Please design the panel that closes the left or right side of a spraying drone's electronics bay. It stands upright between two aluminium plates, 45 mm apart. Posts elsewhere carry the loads, so the panel only keeps spray mist and wash water out. All its edges will be bedded in sealant.

Measured from the panel's middle, each plate has two slots centred at ±54 mm. They are 2.2 mm wide with round ends, 16.4 mm between the end centres. The top plate is 2 mm thick, the bottom one 2.5 mm. A gasket lies on the top plate, so nothing may stand out of its outer face. The next panels leave 159.4 mm between them. Bare boards sit close behind. We need 120 a year.

With no load to carry, the panel can be light and insulating, which also suits the boards behind it. I use 2 mm phenolic laminate, routed flat; it drops into the 2.2 mm slots.

The body is 159 x 44.8 mm, which leaves 0.1 mm at each plate for sealant. Two tabs on each long edge, 16 mm wide and 1.8 mm high, locate it without screws. Their tips end 0.3 mm below the top plate's outer face, clear of the gasket, and 0.8 mm short of the bottom plate's.

A router can't cut a sharp inside corner. The tab roots therefore have a 1.1 mm radius, which a 2 mm cutter can follow, and the slots' round ends make room for it. The panel is symmetrical, so it can't be fitted the wrong way round.

The model, in build123d:

```python
"""Side panel, drawn lying flat: x runs along the plates, y from plate to plate, and z through its thickness."""

from build123d import *

GAP = 45  # between the plates
PANEL_T = 2
PANEL_PLAY = 0.1
TAB_H = 1.8
TAB_ROOT_R = 1.1
SIDE_PANEL = (159, 16, (-54, 54))  # length, tab width, tab places
Z = Vector(0, 0, 1)
UP = (Align.CENTER, Align.CENTER, Align.MIN)
CUT = Mode.SUBTRACT


def boss(d, at, way, length, mode=Mode.ADD):
    with Locations(Plane(at, z_dir=way)):
        Cylinder(d / 2, length, align=UP, mode=mode)


def hole(d, at, way, depth, lead=0):
    """A plain hole; lead is the 45 degree chamfer or countersink at its mouth."""
    boss(d, at, way, depth, CUT)
    if lead:
        with Locations(Plane(at, z_dir=way)):
            Cone(d / 2 + lead, d / 2, lead, align=UP, mode=CUT)


size = SIDE_PANEL
holes = ()

length, tab, tabs = size
edge = GAP / 2 - PANEL_PLAY
with BuildPart() as panel:
    with BuildSketch() as plan:
        Rectangle(length, 2 * edge)
        with Locations(*[(x, 0) for x in tabs]):
            Rectangle(tab, 2 * (edge + TAB_H))
        fillet(plan.vertices().filter_by(lambda v: abs(abs(v.Y) - edge) < 0.01 and abs(v.X) < length / 2 - 1), TAB_ROOT_R)
    extrude(amount=PANEL_T)
    for d, x, y in holes:
        hole(d, (x, y, 0), Z, PANEL_T)

result = panel.part
```
